The sheet lid of a weatherproof electronics case is drawn down by upright screws. At the four screws on its short ends, where the next screw is 286 mm away, one screw head alone presses on too small a spot. A part is wanted under each of these heads to spread the pull along the lid's edge.

Datum: the screw's axis, at the lid's top face.

- Lid: 1.5 mm aluminium. Its folded skirt has its outer face 12.5 mm from the axis and reaches 28 mm down.
- Screw: M5 with a 9.5 mm button head, through a 6.6 mm hole in the lid.
- Seal below the lid: from 5.5 to 11.5 mm inboard of the axis.
- Pull: about 100 N for each screw.
- It must not turn as the screw is tightened, nor scratch the lid.
- Sun, salt spray. Four a year.

An angle does both jobs. Its top leg spreads the load, and its other leg lies against the skirt and stops it from turning with the screw.

It is 40 mm wide, about four times the screw head. The top leg reaches 8.5 mm inboard of the axis, so it presses over the outer half of the seal as well as over the edge. The outer leg goes 24 mm down and ends 4 mm above the skirt's lower edge. Both legs are 3 mm thick, and the outer corner has a 4 mm radius.

Sintered PA12, dyed, is soft enough to spare the lid's surface and can't corrode against it. Under the head, 100 N on the ring between 6.6 and 9.5 mm is 2.7 MPa, which nylon bears. The hole is 6.6 mm, like the lid's, so the part can settle against the skirt before the screw bites.

CAD program (OpenSCAD, mm):

```openscad
// Lid catch. Wraps the lid's edge and spreads its screw's pull. The origin is where the screw passes the lid, and the skirt lies at -y.

$fn = 96;

CASE_T = 1.52;
LID_PLAY = 1;
CATCH_W = 40;
CATCH_H = 24;
CATCH_T = 3;
CATCH_REACH = 21;
CATCH_R = 4;
LID_SCREW_IN = 10;
LID_HOLE = 6.6;
eps = 0.01;

skirt = -LID_SCREW_IN - LID_PLAY - CASE_T;

// The catch seen from the side, with its outer corner rounded.
module side() {
    polygon(concat(
        [
            [skirt - CATCH_T, -CATCH_H],
            [skirt, -CATCH_H],
            [skirt, 0],
            [skirt + CATCH_REACH, 0],
            [skirt + CATCH_REACH, CATCH_T]
        ],
        [
            for (i = [0 : $fn / 4])
                let (a = 90 + i * 360 / $fn)
                [skirt - CATCH_T + CATCH_R + CATCH_R * cos(a), CATCH_T - CATCH_R + CATCH_R * sin(a)]
        ]
    ));
}

difference() {
    rotate([90, 0, 90])
        linear_extrude(CATCH_W, center = true)
            side();
    translate([0, 0, -eps])
        cylinder(d = LID_HOLE, h = CATCH_T + 2 * eps);
}
```
